We need a stiffener under the deck of a feed extruder's base, where the main motor stands. Two go in each machine, so 400 a year.

Measure from the deck's underside and the inner face of the left skirt.
- The deck is 5 mm steel plate. The right skirt's inner face is at 675 mm.
- Both skirts are folded down from the deck with an inside radius of 5 mm, and end 95 mm below its underside. Nothing may hang lower.
- The motor's fixing washers slide under the deck and come within 12 mm of the stiffener's centre plane.

Motor weight and belt pull together put up to 5 kN on one stiffener, shared equally by two points at 105 and 445 mm. Count on no help from the deck. The shed is damp.

The load sets the depth. With 2.5 kN at each point and the ends resting on the skirts, the largest moment is 2.04 kN × 230 mm = 469 N m, at the right-hand point. A flat 5 mm strip, 80 mm deep, has a section modulus of 5 × 80² / 6 = 5333 mm³, so it sees 88 MPa. Plain S235 carries that, and the strip ends 15 mm above the skirts' lower edge.

A flat strip also keeps clear of the sliding washers: its face is only 2.5 mm from the centre plane.

It is 675 mm long, so that both ends can be welded to the skirts and the top edge to the deck. The two top corners are cut off by 8 mm, because square ones would foul the 5 mm radius of the folds. It is laser-cut flat, welded in and painted with the base.

The part in FreeCAD (millimetres):

```python
"""Rib. The left skirt's inner face is at x = -20, the deck's underside at z = 195; y = 0 is the rib's centre plane."""

import FreeCAD as App
import Part
from FreeCAD import Vector

DECK, FOOT_H, BASE_T = 200, 100, 5
BASE_REAR = 660
WING_FRONT = -25

x0, x1, under = WING_FRONT + BASE_T, BASE_REAR - BASE_T, DECK - BASE_T

outline = [
    (x0, FOOT_H + 15),
    (x1, FOOT_H + 15),
    (x1, under - 8),
    (x1 - 8, under),
    (x0 + 8, under),
    (x0, under - 8),
]
points = [Vector(x, -BASE_T / 2, z) for x, z in outline]
face = Part.Face(Part.makePolygon(points + points[:1]))

result = face.extrude(Vector(0, BASE_T, 0))
Part.show(result)
```
